Spray and sand from a bicycle's fat tyres, 580 mm over the tread and 100 mm wide, have to be caught by a guard of which each bicycle carries two, front and rear, 60,000 a year in all. Each hangs from a steel bracket, whose foot, 29 mm wide, lies flat on it 317.5 mm above the guard's own centre and 32 mm behind it, with two 4 mm rivets 15 mm apart across. At the front the guard's centre lies on the wheel's axle. The front fork's legs leave 118 mm between them, and at the rear the tyre can come about 10 mm closer at full suspension travel; stones, sun and salt are everyday conditions.

Two places but one shape: the same moulding serves both, so only the bracket has to differ. I mould it in polypropylene, 2.5 mm thick, which gives when a stone or a shoe hits it and does not rust. It has to be a grade stabilised against sunlight, for plain polypropylene turns brittle outdoors.

The crown's inside lies 24.5 mm above the tread, so about 14 mm remains there when the rear tyre comes closest, and about 8.5 mm at the guard's side edges. Across, the section is an arc of 55 mm radius cut off at a width of 97 mm. That leaves more than 10 mm to each fork leg, though it covers the tread rather than the tyre's sides.

Along the wheel it runs from 33 degrees ahead to 45 degrees behind. Within that arc, and with edges that never curl inward, the mould opens straight up and needs no slides.

The bracket needs a flat seat on a doubly curved shell, so a raised pad with sloping sides is moulded in, 2.5 mm thick on its flat and about 3.2 mm through its sides, with two 4.2 mm holes.

CAD program (CadQuery, mm):

```python
"""Fender."""

from math import sqrt
import cadquery as cq

FENDER_R, FENDER_ARC, FENDER_X, FENDER_T, FENDER_SPAN = 317, 55, 48.5, 2.5, (-33, 45)
PAD_Z = FENDER_R + 0.5
RIVET_X = 7.5
RIVET_Y = 32


def fender_skin(inset):
    """All that lies under the fender's skin, down to its edges."""
    rise = sqrt(FENDER_ARC**2 - FENDER_X**2)
    edge = FENDER_R - FENDER_ARC + rise
    half = sqrt((FENDER_ARC - inset) ** 2 - rise**2)
    body = (
        cq.Workplane("XZ")
        .moveTo(-half, edge)
        .threePointArc((0, FENDER_R - inset), (half, edge))
        .close()
        .revolve(FENDER_SPAN[1] - FENDER_SPAN[0], (0, 0), (-1, 0))
        .rotate((0, 0, 0), (1, 0, 0), -FENDER_SPAN[0])
    )
    # flat for the bracket
    outline = cq.Sketch().rect(40 - 2 * inset, 28 - 2 * inset).vertices().fillet(8 - inset)
    pad = (
        cq.Workplane("XY", origin=(0, RIVET_Y, PAD_Z - inset - 8))
        .placeSketch(outline)
        .extrude(8, taper=20)
    )
    return body.union(pad)


rivets = (
    cq.Workplane("XY", origin=(0, 0, PAD_Z - 5))
    .pushPoints([(RIVET_X, RIVET_Y), (-RIVET_X, RIVET_Y)])
    .circle(4.2 / 2)
    .extrude(5)
)

result = fender_skin(0).cut(fender_skin(FENDER_T)).cut(rivets)
```
